Each drone has two foam hatches on its back that are opened often, to reach the battery, the payload and the wing clips. One lifts off four small magnets; the other is first pushed about 6 mm forward and then lifted. Design one grip that serves both, for finger and thumb, perhaps gloved: 12,000 a year. The hatch has a slot 1.6 mm wide, 12 mm long and 5 mm deep, in the middle of a flat of 7 × 16 mm, with the long side fore and aft. Allow for a pull of 25 N. It sits in the airstream and in full sun.

A pull of 25 N has to get into soft foam without tearing it. The foot is therefore a 1.6 mm blade that fills the slot, 12 mm long and 5 mm deep. Its two faces give 120 mm² of glue, so the shear is about 0.2 MPa.

Above the surface the grip is 7 mm wide, 16 mm long at its base and almost 13 mm high. The front slopes back for the airstream, while the rear face is almost upright, so a fingertip can push the sliding hatch forward. Each side is hollowed down to the same 1.6 mm web and leaves a 1.3 mm rim. Finger and thumb hook under that rim, and with no thick core there is little to sink or slow the cooling.

At 12,000 a year an injection mould pays, and ASA keeps its colour and toughness in sun. The mould parts on the middle of the web, and the sides have 1° of draft.

CAD program (CadQuery, mm):

```python
"""Hatch grip."""

import cadquery as cq

GRIP = [(-8, 0), (8, 0), (6, 11), (-1, 13), (-4, 9)]
GRIP_W, GRIP_WEB, GRIP_FOOT = 7, 1.6, (12, 5)

web = cq.Workplane("YZ").polyline(GRIP).close().val()
web = web.fillet2D(2, [v for v in web.Vertices() if v.Z > 1])

hollow = (  # for finger and thumb
    cq.Workplane("YZ")
    .add(web)
    .toPending()
    .offset2D(-1.3)
    .extrude(-(GRIP_W - GRIP_WEB) / 2, taper=1)
    .translate((GRIP_W / 2, 0, 0))
)

foot = (
    cq.Workplane("XY")
    .workplane(offset=-GRIP_FOOT[1])
    .box(GRIP_WEB, GRIP_FOOT[0], GRIP_FOOT[1] + 1, centered=(True, True, False))
)

grip = (
    cq.Workplane("YZ")
    .add(web)
    .toPending()
    .extrude(GRIP_W / 2, taper=1)
    .cut(hollow)
    .mirror("YZ", union=True)
    .union(foot)
)

result = grip
```
